- A robot's main circuit board and its small computer must come out together through the floor of a metal tub. This part carries both and closes the hole.
- Datum: middle of the opening, which is 83 mm (x) by 137 mm (y).
- Floor: M4 threads at x ±35, y ±75, screwed from below.
- Main board, 80 x 100 mm, middle at (0, 17). M2.5 fixings at (-35.5, 62), (35.5, 62), (35.5, 21), (35.5, -28), (-35.5, -13) and (1.5, -13).
- Computer, 65 x 30 mm, middle at (0, -52). M2.5 fixings 29 mm to each side and 11.5 mm up and down from there.
- Both boards need 4 mm of air below them.
- The computer's radio must get out, and the metal tub lets nothing through.
- Nothing may hang more than 7 mm below the floor. Plugs are pushed in by hand. 25 a year.

The boards fit within the opening, so a flat plate screwed on from below lets everything drop out in one piece. It is laser-cut from 1.9 mm 5052. With screw heads it hangs 4.1 mm below the floor, inside the 7 mm allowed.

The plate is 95 x 163 mm. It laps the opening by 6 mm at the sides and by 13 mm at the ends, where the four screws are.

Ten 4.2 mm holes take clinched standoffs, which leave the underside free of nuts. They are drilled in a jig after cutting.

For the radio there is an opening of 46 x 26 mm right under the computer, to be closed with a plastic window. It can't be much longer, since only 3.9 mm of metal remains to the standoff holes at each side. The radio leaves mainly downward, so its range has to be tested.

The part in FreeCAD (millimetres):

```python
"""Board hatch. The middle of the floor's opening lies at x = 70, y = 1 here, and the plate's underside at z = 0."""

import FreeCAD as App
import Part
from FreeCAD import Vector

SHEET = 1.9
BOARD_HATCH_AT = (70, 1)
BOARD_HATCH = (95, 163, 6)
BOARD_HATCH_BOLT = (35, 75)
AXIS_HOLES = [(-18.5, 0), (18.5, 0)]
MAIN_AT = (70, 18)
MAIN_CLEAT = (-17, -30)
MAIN_HOLES = [(-35.5, 45), (35.5, 45), (35.5, 4), (35.5, -45)]
COMPUTER_AT = (70, -51)
COMPUTER_BOLT = (29, 11.5)
ANTENNA_WELL = (46, 26, 3)
CLEAR = {2: 2.4, 2.5: 2.9, 3: 3.4, 4: 4.5, 5: 5.5}
STANDOFF_HOLE = 4.2


def shifted(points, x, y):
    return [(u + x, v + y) for u, v in points]


def rods(d, z0, z1, at):
    return [Part.makeCylinder(d / 2, z1 - z0, Vector(x, y, z0)) for x, y in at]


def rounded(length, width, radius, at, z0, z1):
    corner = Vector(at[0] - length / 2, at[1] - width / 2, z0)
    box = Part.makeBox(length, width, z1 - z0, corner)
    upright = [e for e in box.Edges if e.BoundBox.ZLength > (z1 - z0) / 2]
    return box.makeFillet(radius, upright)


def both(xs, y):
    return [(x, s * y) for x in xs for s in (-1, 1)]


HATCH_HOLES = shifted(both((-BOARD_HATCH_BOLT[0], BOARD_HATCH_BOLT[0]), BOARD_HATCH_BOLT[1]), *BOARD_HATCH_AT)
MAIN_CLEAT_HOLES, COMPUTER_HOLES = shifted(AXIS_HOLES, *MAIN_CLEAT), both((-COMPUTER_BOLT[0], COMPUTER_BOLT[0]), COMPUTER_BOLT[1])
HATCH_STANDOFFS = shifted(MAIN_HOLES + MAIN_CLEAT_HOLES, *MAIN_AT) + shifted(COMPUTER_HOLES, *COMPUTER_AT)

hatch = rounded(*BOARD_HATCH, BOARD_HATCH_AT, 0, SHEET)
hatch = hatch.cut(rods(CLEAR[4], 0, SHEET, HATCH_HOLES))
hatch = hatch.cut(rods(STANDOFF_HOLE, 0, SHEET, HATCH_STANDOFFS))
hatch = hatch.cut(rounded(*ANTENNA_WELL, COMPUTER_AT, 0, SHEET))

result = hatch
Part.show(result)
```
